A gripper's finger hangs on driven links, and this extra link keeps it parallel while the jaw swings outwards by 80 degrees. It turns on two 6 mm pins: the rear one in the gripper's body, the front one, with the jaw shut, 138 mm ahead of it and 18 mm nearer the gripper's centre line, each in a slot 10 mm wide. A round gear case of 26 mm radius lies in the way, its centre 22 mm ahead of the rear pin and 27 mm nearer the centre line. Wide open at the drive's peak the link carries 1.7 kN along the line between its pins, outdoors and without lubrication; the shop makes 80 a year.

A straight bar between the pins would pass 23.9 mm from the gear case's centre. With half its width of 6.5 taken off it would cut 8.6 mm into the case. So the link is cranked outwards and clears the case by about 2 mm. Its round rear end is nearest and keeps that gap as the jaw opens; the rest moves further away.

The crank costs strength, as its middle stands 30 mm off the line of force. There the link is 15 deep, but some 15 mm further ahead, still 28 off that line, it is only 12.8 deep, and 9.53 thick: 1,700 × 28 / (9.53 × 12.8² / 6) = 183 MPa in bending, plus 14 direct. The inner curve adds about 13% to the bending, which makes 221 in all and stays under half of 7075's yield of about 500.

The flat shape is laser-cut from 9.53 mm plate, which leaves 0.47 in the slots. Both holes are drilled and then reamed in a jig, so that all links have the same length. Plain 6 mm holes wouldn't be fit to run dry: bare aluminium would turn on steel pins under 1,700 / (6 × 9.53) = 30 MPa, and gall. So both are 8 H7 for pressed-in polymer bushes, 6 × 8 and 8 long, which run dry at 1,700 / (6 × 8) = 35 MPa and leave 2.5 of wall round them.

The model, in FreeCAD:

```python
"""Follower link."""

import math

import FreeCAD as App
import Part
from FreeCAD import Vector


def polar(radius, angle):
    return radius * math.cos(math.radians(angle)), radius * math.sin(math.radians(angle))


T10 = 9.53
LINK_END = (138, -18)
FOLLOWER_KNUCKLE = (38, 25, 15)
BUSH_HOLE = 8  # H7, for pressed-in polymer bushes, 6 x 8 and 8 long


def traced(turns):
    """A face inside arcs (start, middle, end) and the straight lines between them."""
    edges = []
    for (start, middle, end), (following, _, _) in zip(turns, turns[1:] + turns[:1]):
        edges.append(Part.Arc(start, middle, end).toShape())
        edges.append(Part.LineSegment(end, following).toShape())
    return Part.Face(Part.Wire(edges))


def contacts(circles):
    """Where a cord, led anticlockwise round circles (x, y, r), meets each, and the angle that it wraps. A negative r is a hollow."""
    normals = []
    for (x0, y0, r0), (x1, y1, r1) in zip(circles, circles[1:] + circles[:1]):
        normals.append(math.degrees(math.atan2(y1 - y0, x1 - x0) - math.acos((r0 - r1) / math.hypot(x1 - x0, y1 - y0))))
    return [(normals[k - 1], (normals[k] - normals[k - 1]) % 360 - 360 * (c[2] < 0)) for k, c in enumerate(circles)]


def wrap(*circles):
    turns = []
    for (x, y, r), (start, sweep) in zip(circles, contacts(circles)):
        turns.append([Vector(x, y, 0) + Vector(*polar(r, start + f * sweep), 0) for f in (0, 0.5, 1)])
    return traced(turns)


def slab(face, z0, z1):
    """A face in x, y, extruded from z0 to z1."""
    return face.translated(Vector(0, 0, z0)).extrude(Vector(0, 0, z1 - z0))


def cranked(root_r, end_r, knuckle):
    x, y, deep = knuckle
    return wrap((0, 0, root_r), (x + 2, y - deep / 2 - 30, -30), (*LINK_END, end_r), (x, y + deep / 2 - 30, 30))


def make_follower_link():
    part = slab(cranked(6.5, 6.5, FOLLOWER_KNUCKLE), -T10 / 2, T10 / 2)
    for x, y in [(0, 0), LINK_END]:
        part = part.cut(Part.makeCylinder(BUSH_HOLE / 2, 2 * T10, Vector(x, y, -T10)))
    return part


result = make_follower_link()
Part.show(result)
```
